Design the shaft of a servo motor: 3,000 rpm, 105 N m peak, 2,000 N belt pull at z = -29. We need 800 a year. z = 0 is the output shoulder; z runs rearward.

- Output end: 32 k6 x 58, plain, M12 centre to DIN 332.
- Seal lips for a 40 mm shaft: z = 9 to 16.
- Front bearing 40 x 18: z = 21 to 39, inner ring land 52.6; held by a 1.75 mm circlip on its front side. A 49 mm bore surrounds the shaft up to z = 47.
- Rotor core and end plates, 50 mm bore: z = 84 to 300, shrunk on, with two opposite keys 8 x 7 x 180 centred at z = 192, 4 mm deep in the shaft.
- Rear bearing 30 x 19: z = 341 to 360, land 44.6.
- Encoder: seats at z = 368 on a 10 mm pilot 8 long; its M5 screw reaches 22 mm in.

The diameters rise from both ends to a 55 mm collar at z = 52 to 84, so the core and both bearings slide on from their own sides and meet shoulders. The bearing shoulders are 48 and 40 mm, below the inner rings' lands.

The belt bends the shaft most sharply at the circlip groove, 37.5 mm across: 2,000 x 50/5,180 = 19 MPa. Torque adds 16 MPa in the 32 mm end. C45 is ample for both, and its seal track can be hardened.

That track is 39.9 mm, so the bearing passes over it without scratching it. The core seat is 50.06 mm for the shrink fit, and its two keyways lie opposite for balance. Four locating shoulders have ground 0.8 mm radii at their feet.

At 426 mm the shaft is longer than our lathe takes, so its steps are milled round from bar. Seats, seal track and shoulders are then ground between centres. The tail has a 10 mm pilot bore 10 deep, with the M5 thread behind it. The bore's mouth is a 60° countersink, 11 mm across and 0.87 mm deep, in which the centre seats; on a 45° chamfer it would bear on the bore's edge alone.

The part in CadQuery (millimetres):

```python
"""Shaft."""

import math
import cadquery as cq

EDGE = 0.5
LEAD_IN = 1
PITCH = {2.5: 0.45, 3: 0.5, 4: 0.7, 5: 0.8, 6: 1, 8: 1.25, 12: 1.75}  # ISO 261 coarse
DRILL_POINT = 118
FRONT_BEARING, FRONT_BEARING_X = (40, 80, 18, 52.6), 21  # 6208
REAR_BEARING, REAR_BEARING_X = (30, 72, 19, 44.6), 341  # 6306
BEARING_GRIP = 0.01
SEAL_TRACK_D = 39.9
CIRCLIP_GROOVE_D = 37.5
CIRCLIP_GROOVE_W = 1.85
CAP_X = FRONT_BEARING_X + FRONT_BEARING[2]
STACK_X, SHEETS, SHEET_T = 92, 400, 0.5
STACK_L = SHEETS * SHEET_T
STACK_END = STACK_X + STACK_L
CORE_BORE = 50
CORE_SHRINK = 0.06
END_PLATE_T = 8
KEY_W = 8
KEY_H = 7
KEY_L = 180
KEY_IN_SHAFT = 4
END_D, END_L, END_GRIP = 32, 58, 0.01
CENTRE_THREAD, CENTRE_SINK_D, CENTRE_PLAIN_D, CENTRE_PLAIN_L = 28, 18, 13, 9.5  # DIN 332 D M12
SHOULDER_D, COLLAR_D, COLLAR_X = 48, 55, 52
REAR_STEP_D, TAIL_D, TAIL_X, TAIL_END = 40, 24, 362, 368
PILOT_D, PILOT_SINK_D, PILOT_DEEP, TAIL_THREAD = 10, 11, 10, 25
SHOULDER_R = 0.8  # ground at the foot of the four shoulders that locate something
CORE_SEAT_END = STACK_END + END_PLATE_T + 2
FRONT_STEPS = [(END_D + END_GRIP, -END_L, 0, LEAD_IN), (SEAL_TRACK_D, 0, FRONT_BEARING_X, LEAD_IN),
               (FRONT_BEARING[0] + BEARING_GRIP, FRONT_BEARING_X, CAP_X, 0), (SHOULDER_D, CAP_X, COLLAR_X, 0)]
REAR_STEPS = [(CORE_BORE + CORE_SHRINK, STACK_X - END_PLATE_T, CORE_SEAT_END, LEAD_IN), (REAR_STEP_D, CORE_SEAT_END, REAR_BEARING_X, 0),
              (REAR_BEARING[0] + BEARING_GRIP, REAR_BEARING_X, TAIL_X, LEAD_IN), (TAIL_D, TAIL_X, TAIL_END, EDGE)]
SHOULDER_FEET = [(step[0] / 2, step[2]) for step in FRONT_STEPS[::2]] + [(step[0] / 2, step[1]) for step in REAR_STEPS[::2]]


def turned(points):
    """A solid turned about z, from (radius, z) corners."""
    return cq.Workplane("XZ").polyline(points).close().revolve(360, (0, 0, 0), (0, 1, 0))


def drilled_depth(d, thread):
    return thread + 2.5 * PITCH[d]


def tapped_hole(d, thread, plain_d, plain_l, sink_d):
    """A blind tapped hole that runs down from z = 0, with the rest of its tap drill's hole,
    and a plain bore with a 60 degree sink at its mouth."""
    core, deep = (d - PITCH[d]) / 2, drilled_depth(d, thread)
    point = core / math.tan(math.radians(DRILL_POINT / 2))
    sink = (sink_d - plain_d) / 2 / math.tan(math.radians(30))
    return turned([(0, 0), (sink_d / 2, 0), (plain_d / 2, -sink), (plain_d / 2, -plain_l), (d / 2, -plain_l),
                   (d / 2, -thread), (core, -thread), (core, -deep), (0, -deep - point)])


def shaft_outline():
    """From the output end over the collar to the tail."""
    points = []
    for d, start, end, cut in FRONT_STEPS:
        points += [(d / 2 - cut, start)] * bool(cut) + [(d / 2, start + cut), (d / 2, end)]
    points += [(COLLAR_D / 2, COLLAR_X), (COLLAR_D / 2, STACK_X - END_PLATE_T)]
    for d, start, end, cut in REAR_STEPS:
        points += [(d / 2, start), (d / 2, end - cut)] + [(d / 2 - cut, end)] * bool(cut)
    return points


def is_shoulder_foot(edge):
    return any(abs(edge.radius() - r) < 1e-3 and abs(edge.Center().z - z) < 1e-3 for r, z in SHOULDER_FEET)


shaft = turned([(0, -END_L), *shaft_outline(), (0, TAIL_END)])
shaft = shaft.edges("%CIRCLE").filter(is_shoulder_foot).fillet(SHOULDER_R)

# the centre of the output end
centre = (
    tapped_hole(12, CENTRE_THREAD, CENTRE_PLAIN_D, CENTRE_PLAIN_L, CENTRE_SINK_D)
    .rotate((0, 0, 0), (1, 0, 0), 180)
    .translate((0, 0, -END_L))
)
shaft = shaft.cut(centre)

# circlip groove, keyways, and the encoder's pilot and thread
groove = (
    cq.Workplane("XY", origin=(0, 0, FRONT_BEARING_X))
    .circle(COLLAR_D / 2)
    .circle(CIRCLIP_GROOVE_D / 2)
    .extrude(-CIRCLIP_GROOVE_W)
)
keyway = (
    cq.Workplane("YZ", origin=(CORE_BORE / 2 - KEY_IN_SHAFT, 0, STACK_X + STACK_L / 2))
    .slot2D(KEY_L, KEY_W, 90)
    .extrude(KEY_H)
)
shaft = shaft.cut(groove).cut(keyway).cut(keyway.mirror("YZ"))

# the pilot's mouth seats a 60 degree centre for grinding
pilot = tapped_hole(5, TAIL_THREAD, PILOT_D, PILOT_DEEP, PILOT_SINK_D).translate((0, 0, TAIL_END))
shaft = shaft.cut(pilot)

result = shaft
```
